- Job: hold the tail of a drone's thin plastic canopy down on its lower shell, so that the foam seal between their rims stays squeezed to 1 mm.
- Datum: a vertical screw axis, and the seam plane between the shells.
- Below: the lower shell's flat floor, 2 mm thick, its inner face 30 mm under the seam. An M3 × 8 screw comes up through a 3.4 mm hole on the axis.
- Above: the canopy's inside, about 38 mm over the seam on the axis. It curves, and slopes down to the tail by about 25°. Nothing may show or pass through it.
- Room: a frame plate's edge passes 9 mm ahead of the axis, 22.5 to 24.5 mm under the seam.
- Load: the seal's push, some tens of newtons in tension. The screw is undone at each service.
- Spray mist and vibration.
- 300 a year.

The canopy may not be pierced, so the stay is bonded to it and screwed only from below. Its top is a 24 mm pad, 3 mm thick, that follows the canopy's curve. This gives over 400 mm² of bond, so 50 N loads the glue to about 0.1 MPa.

A 9 mm post runs down to the floor and clears the frame plate by 4.5 mm. The foot lands on the floor, which sets the seal's gap however hard the screw is turned.

The curved pad on a long post suits powder printing in PA12, with no tool for 300 pieces. Repeated screwing would wear a thread in nylon, so a 4 mm hole in the foot takes a 6 mm long M3 insert. The hole runs 12 mm deep, with 2.5 mm of wall around it. Above it a 5.5 mm bore runs out through the pad, so loose powder can leave from both ends before bonding.

The part in CadQuery (millimetres):

```python
"""Tail stay. The seam plane is z = 0, with z up and y toward the tail; the screw's axis stands at x = 0, y = 149."""

import math
import cadquery as cq

CANOPY_WALL, SHELL_WALL = 1.5, 2  # thickness of the canopy and of the lower shell
SHELL_DRAFT, SHOULDER_BLEND = 3, 4
SEAM_PLAN = [(36, -178), (74, -168), (76, -142), (145, -73), (142, -48), (130, -30), (151, 100), (80, 171)]
PLAN_BLENDS = [26, 12, 6, 7, 9, 9, 12, 12]  # length of the blend at each corner
CANOPY = dict(
    band=28, height=72, belly=57, nose=[(-2, 14), (-2, 13)],
    middle=[(32, -124), (68, -118), (84, -108), (110, -68), (110, -42), (103, -20), (117, 92), (72, 128)],
    roof=[(26, -52), (48, -50), (58, -46), (65, -39), (67, -25), (66, -12), (72, 24), (50, 30)])
LOWER_SHELL = dict(
    band=26, height=32, belly=31, nose=[(-1, 10), (-2, 8)],
    middle=[(35, -165), (71, -158), (74, -140), (142, -72), (139, -49), (127, -30), (148, 99), (79, 168)],
    roof=[(34, -157), (65, -152), (68, -137), (135, -70), (132, -52), (119, -31), (141, 96), (76, 161)])
STAY_YS, STAY_D, STAY_BORE, STAY_PAD_D, STAY_PAD_T, INSERT_HOLE, INSERT_L = (-149, 149), 9, 5.5, 24, 3, 4, 6  # two stays hold the canopy's nose and tail down on the seal


def both_sides(half):
    """An outline from its right half."""
    return [*half, *((-x, y) for x, y in reversed(half))]


def rod(start, diameter, length):
    return cq.Workplane("XY", origin=start).circle(diameter / 2).extrude(length)


def inset(plan, amounts):
    """The plan with each corner moved in, so that its two sides come in by that corner's amount."""
    points, out = [cq.Vector(*p) for p in plan], []
    for k, p in enumerate(points):
        a, b = (p - points[k - 1]).normalized(), (points[(k + 1) % len(points)] - p).normalized()
        q = p + cq.Vector(-a.y - b.y, a.x + b.x) * ((amounts[k] if isinstance(amounts, list) else amounts) / (1 + a.dot(b)))
        out.append((q.x, q.y))
    return out


def waterline(plan, z):
    """A closed outline at height z: the plan's sides, blended at each corner."""
    points, blends, corners = [cq.Vector(*p, z) for p in plan], PLAN_BLENDS + PLAN_BLENDS[::-1], []
    for k, p in enumerate(points):
        ends = [p + (q - p) * min(blends[k] / (q - p).Length, 0.45) for q in (points[k - 1], points[(k + 1) % len(points)])]
        corners.append((ends[0], p, ends[1]))
    return cq.Wire.assembleEdges(
        [e for k, c in enumerate(corners) for e in (cq.Edge.makeLine(corners[k - 1][2], c[0]), cq.Edge.makeBezier(list(c)))])


def cover_body(band, height, belly, nose, middle, roof, wall=0, skirt=0):
    """A cover, rim down on z = 0: a drafted band, and a crown that sweeps from it past the middle plan to the roof. With wall: the room inside it."""
    seam = both_sides(SEAM_PLAN)
    shoulder = inset(seam, band * math.tan(math.radians(SHELL_DRAFT)))[:len(SEAM_PLAN)]
    shoulder = both_sides([(x + dx, y + dy) for (x, y), (dx, dy) in zip(shoulder, nose)] + shoulder[len(nose):])
    ribs = [[cq.Vector(*p, z) for p, z in zip(rib, (0, band, belly, height))] for rib in zip(seam, shoulder, both_sides(middle), both_sides(roof))]

    def level(points, climbs):
        plan, amounts = [(p.x, p.y) for p in points], []
        for p, q, climb in zip(points, inset(plan, 1), climbs):
            inward = cq.Vector(q[0] - p.x, q[1] - p.y)
            amounts.append(wall * math.tan(math.atan2(climb.z, climb.dot(inward) / inward.dot(inward)) / 2))
        return plan, amounts, points[0].z - wall

    def along(curves, ts):
        """Waterlines through parabolas that are given by three points each."""
        levels = [level([a * (1 - t) ** 2 + b * (2 * t * (1 - t)) + c * t ** 2 for a, b, c in curves], [(b - a) * (1 - t) + (c - b) * t for a, b, c in curves]) for t in ts]
        return [waterline(inset(plan, amounts), z) for plan, amounts, z in levels]

    bands, crowns = [(a, (a + b) * 0.5, b) for a, b, _, _ in ribs], [rib[1:] for rib in ribs]
    leave, join = 1 - SHOULDER_BLEND / band, min(0.3, SHOULDER_BLEND / (belly - band) / 3)
    shoulders = [(a + (b - a) * leave, b, b * (1 - join) ** 2 + c * (2 * join * (1 - join)) + d * join ** 2) for a, b, c, d in ribs]
    foot, top = along(bands, ((wall - skirt) / band, leave))
    crown = along(crowns, [join + (1 - join) * k / 4 for k in range(5)])
    lofts = (
        cq.Solid.makeLoft([foot, top], True),
        cq.Solid.makeLoft([top, *along(shoulders, (0.5,)), crown[0]]),
        cq.Solid.makeLoft(crown))
    sides = [f for solid in lofts for f in solid.Faces() if f.BoundingBox().zlen > 0.01]
    shell = cq.Shell.makeShell([cq.Face.makeFromWires(foot), *sides, cq.Face.makeFromWires(crown[-1])])
    return cq.Workplane(obj=cq.Solid.makeSolid(shell).fix())


y = STAY_YS[1]

foot = SHELL_WALL - LOWER_SHELL["height"]
post = (
    rod((0, y, 0), STAY_PAD_D, CANOPY["height"])
    .cut(cover_body(**CANOPY, wall=CANOPY_WALL + STAY_PAD_T, skirt=1))
    .union(rod((0, y, 0), STAY_D, CANOPY["height"]))
    .intersect(cover_body(**CANOPY, wall=CANOPY_WALL, skirt=1))
    .union(rod((0, y, foot), STAY_D, -foot))
    .cut(rod((0, y, foot), INSERT_HOLE, 2 * INSERT_L))
    .cut(rod((0, y, foot + 2 * INSERT_L), STAY_BORE, CANOPY["height"]))
)

result = post
```
